Two of these swing out from a starter's reel to drive the engine's cup, then fold in. Radii are from the reel's axis.

- Pivot: a plastic pin, 6.6 mm tapering to 6.4 mm, at 16.2 mm radius.
- Cup: 60 mm bore, 64 mm outside, with windows. The tip must reach 33 to 36 mm radius when out, and stay within 27 mm when folded.
- Swing between the reel's stops: 43 degrees.
- When out, the pawl's back lies on the reel's hub, which supports it up to 26.5 mm radius.
- Height: supports at 0, a plate's flat underside at 9.2 mm. The plate's tracks reach down to 6.2 mm and push the pawl's top edge outwards; overlap at least 1.5 mm.
- Load at the cup: 190 N, or 380 N if one pawl drives alone.
- 400,000 a year.

The shape is a strip standing on edge, so it can be stamped and bent in a progressive die: C45, 1.8 mm thick and 8 mm high, hardened and zinc plated.

One end curls 270 degrees round the pin with a 3.5 mm inside radius. The opening that remains is 3.5 mm, too narrow for the pin to slip out sideways.

An arm of 10.5 mm leads to a 72 degree elbow and a 10 mm tip. With that elbow the tip stands nearly radial when out, at 34 mm radius, and folds to 24.4 mm. The hub supports its back, which leaves about 4.5 mm in bending as far as the middle of the cup's wall: 190 x 4.5 / 4.3 = 200 MPa, and 400 MPa for one pawl alone. Hardened C45 carries both.

At 8 mm high the pawl overlaps the plate's tracks by 1.8 mm when it rests on its supports.

CAD program (CadQuery, mm):

```python
"""Pawl. The origin is on the pivot's axis, not the reel's, at the height of the supports."""

import math

import cadquery as cq

PAWL_T = 1.8
PAWL_H = 8
CURL_R = 3.5
CURL_ANGLE = 270
PAWL_ARM, PAWL_TIP, ELBOW_R, ELBOW_ANGLE = 10.5, 10, 3, 72  # swung out, the tip stands radial and loads the hub along its wall


def pawl_path():
    """The strip's middle line, from the curl round the pivot to the tip."""
    r = CURL_R + PAWL_T / 2
    start = math.radians(270 - CURL_ANGLE)
    middle = math.radians(270 - CURL_ANGLE / 2)
    elbow_r = ELBOW_R + PAWL_T / 2
    elbow = math.radians(ELBOW_ANGLE)
    return (
        cq.Workplane("XY")
        .moveTo(r * math.cos(start), r * math.sin(start))
        .threePointArc((r * math.cos(middle), r * math.sin(middle)), (0, -r))
        .line(PAWL_ARM, 0)
        .tangentArcPoint((elbow_r * math.sin(elbow), -elbow_r * (1 - math.cos(elbow))))
        .polarLine(PAWL_TIP, -ELBOW_ANGLE)
        .wire()
    )


path = pawl_path()
thickness = PAWL_T
height = PAWL_H

result = (
    cq.Workplane("XZ")
    .center(CURL_R + thickness / 2, height / 2)
    .rect(thickness, height)
    .sweep(path)
)
```
